- Anchors a bundle of five leads, 7 mm across, where it leaves a drive board and enters a turning joint. Neither pull nor twist may reach the board's terminals.
- Datum: the board's top, at its centre.
- Board: 1.6 thick, with a 16 mm hole that has one flat, 6.5 from the centre.
- A tube of 12 mm bore turns with the joint. Its end is 1 mm below the board's underside, and the leads go down through it.
- The leads are held by a cable tie 2.5 wide and 1 thick, rated 80 N.
- Warm electronics, no live metal allowed.
- 400 a year.

Twist is the harder half of the job, and the flat in the board's hole answers it: the guide's plug copies that shape with 0.1 mm of play and can't turn. It ends flush with the board's underside, clear of the rotating tube. A rim, 18 across and 0.8 thick, rests on top, and the guide is bonded in.

Above the rim stands a half-round saddle, up to 2.4 thick. The tie goes round saddle and leads together, between the rim and a lip that projects 1 mm. When the leads are pulled down into the joint, the tie comes to rest on the rim; the lip keeps it from riding off the top.

The bore is 7.2, with a cone to 9.2 underneath so that the moving leads don't bend over a sharp edge. Rim, saddle and lip would need slides in a mould, which 400 small pieces a year don't pay for, so it is printed in PA12.

The part in CadQuery (millimetres):

```python
"""Small cable guide."""

import cadquery as cq

TUBE_BORE = 12
FLEX = 2  # diameter of a 48 V core that twists; two share each pole
BUS = 3
BUNDLE = BUS + 2 * FLEX
GUIDE_D = TUBE_BORE + 4
BOARD_T = 1.6
GUIDE_FLAT = 1.5
GUIDE_RIM = 0.8
SADDLE_T = 2.5
TIE = (2.5, 1)
TIE_Z = 3.2


def guide_hole(play=0):
    """A round hole with one flat, in which the cable guide can't turn."""
    return (
        cq.Sketch()
        .circle(GUIDE_D / 2 - play)
        .push([(GUIDE_D - GUIDE_FLAT - play, 0)])
        .rect(GUIDE_D, GUIDE_D, mode="s")
        .reset()
    )


r, lip_z = (BUNDLE + SADDLE_T) / 2, TIE_Z + TIE[0] / 2 + 0.1

lip = cq.Workplane("XY", origin=(SADDLE_T / 2, 0, lip_z)).circle(r + TIE[1]).extrude(GUIDE_RIM)
saddle = (
    cq.Workplane("XY", origin=(SADDLE_T / 2, 0, 0))
    .circle(r)
    .extrude(lip_z)
    .union(lip)
    .intersect(cq.Workplane("XY").box(GUIDE_D, GUIDE_D, 4 * TIE_Z, centered=(False, True, True)))
)

rim = cq.Workplane("XY").circle(GUIDE_D / 2 + 1).extrude(GUIDE_RIM)
key = cq.Workplane("XY").placeSketch(guide_hole(0.1)).extrude(-BOARD_T)
bore = cq.Workplane("XY", origin=(0, 0, -BOARD_T)).circle(BUNDLE / 2 + 0.1).extrude(4 * TIE_Z)

result = (
    saddle.union(rim)
    .union(key)
    .cut(bore)
    .faces("<Z")
    .edges(cq.selectors.RadiusNthSelector(0))
    .chamfer(1)
)
```
